- This is the left wall of a model aircraft's nose, which a user draws off forwards to change the battery.
- Datum: x left from the middle, y aft, z up from the belly.
- Inside it slides a battery sleeve with its face at x = 35.8, from y = -124 aft. The sleeve carries a grip pad 0.5 mm thick between y = -85 and y = -25.
- The fixed body behind has its outer face at x = 41. The joint runs from y = 48 at the top, forward round the wing's leading edge at y = 0, to y = -4 at the belly.
- A 5 mm band closes the nose over the top, front and bottom, inside the cheek. The front lies near y = -186, and the nose narrows towards it.
- A camera shelf has a tab 12 x 5 mm at y = -133, z = 11 to 16. A cross-piece has one at y = -70, z = 53.7 to 58.7.
- Paper covers the outside later.
- Camera load: 3.4 N in a hard pull-out. 200 needed a year.

The cheek has to guide the nose straight and grip the sleeve. Foam board of 5 mm puts its inner face at x = 36, which leaves 0.2 mm of play on the sleeve. The 0.5 mm pad is then squeezed by 0.3 mm, and the board's spring gives the grip.

It stays flat from the joint to about y = -144, so it slides over the whole sleeve. Ahead of that it curves inwards on a 70 mm outside radius. The laser cuts and scores the blank flat; the outer paper is peeled off, the inner one only at the bend, and the bare core is formed hot there.

Two through slots, 12.2 x 5.1 mm, locate the shelf and the cross-piece. Both lie in the flat part, where a straight tab fits squarely, and the covering paper hides them. The rear edge follows the joint round the wing.

The model, in CadQuery:

```python
"""Left cheek."""

import cadquery as cq

BOARD = 5  # foam core between two kraft papers
GLUE = 0.1  # glue line, and play of a tab in its slot
BODY_HALF = 41
TAPER_Y = 58
JOINT_TOP = (48, 53.5)
JOINT_BOTTOM_Y = -4
JOINT_CURVE = ((45, 47.5, 6), (-7, 38, 22), (-17, 19, 15))
NOSE_OUTLINE = ((-62, 64, 350), (-156, 53.5, 62), (-191, 24, 15), (-161, BOARD, 40))
NOSE_PLAN = ((BODY_HALF, -166, 70), (17, -200, 0))
LENS_Z = 25.5
SLEEVE_PLAY = 0.2  # in the nose, on each of its four sides
SHELF_TAB_Y = -133
BRIDGE_Y = (-85, -55)
NOSE_TAB_L = 12  # of shelf and bridge, in slots under the cheeks' paper
CAMERA = (19, 11, 19)
SHELF_Z = LENS_Z - CAMERA[2] / 2
BRIDGE_Z = JOINT_TOP[1] + SLEEVE_PLAY
FAR = 500


def outline(plane, *corners):
    """A closed wire through corners (u, v) or (u, v, radius), ready to extrude."""
    wire = cq.Wire.makePolygon([cq.Vector(*corner[:2]) for corner in corners], close=True)
    for u, v, *radius in corners:
        if radius and radius[0]:
            nearest = cq.selectors.NearestToPointSelector((u, v, 0))
            wire = wire.fillet2D(radius[0], nearest.filter(wire.Vertices()))
    return cq.Workplane(plane).add(wire.moved(cq.Plane.named(plane).location)).toPending()


def nose_form():
    """The left half of the fuselage ahead of the nose joint."""
    plan = outline("XY", (0, TAPER_Y), (0, NOSE_PLAN[-1][1]), *reversed(NOSE_PLAN), (BODY_HALF, TAPER_Y))
    side = outline("YZ", (JOINT_TOP[0], BOARD), JOINT_TOP, *NOSE_OUTLINE).offset2D(BOARD, "intersection")
    return plan.extrude(100, both=True).intersect(side.extrude(100)).intersect(joint_side(-1).extrude(100))


def joint_side(way):
    """All that lies ahead of (-1) or behind (1) the nose joint, in side view."""
    return outline(
        "YZ",
        (JOINT_TOP[0], 100),
        JOINT_TOP,
        *JOINT_CURVE,
        (JOINT_BOTTOM_Y, BOARD),
        (JOINT_BOTTOM_Y, -10),
        (way * FAR, -10),
        (way * FAR, 100),
    )


flank = nose_form().faces().filter(lambda face: face.normalAt().x > 0.5)
boards = [cq.Solid.makeSolid(face.thicken(-BOARD).Shells()[0]) for face in flank.vals()]

slots = (
    cq.Workplane("YZ")
    .pushPoints([(SHELF_TAB_Y, SHELF_Z - BOARD / 2), (sum(BRIDGE_Y) / 2, BRIDGE_Z + BOARD / 2)])
    .rect(NOSE_TAB_L + 2 * GLUE, BOARD + GLUE)
    .extrude(100)
)

cheek = cq.Workplane().newObject(boards).combine().cut(slots)

result = cheek
```
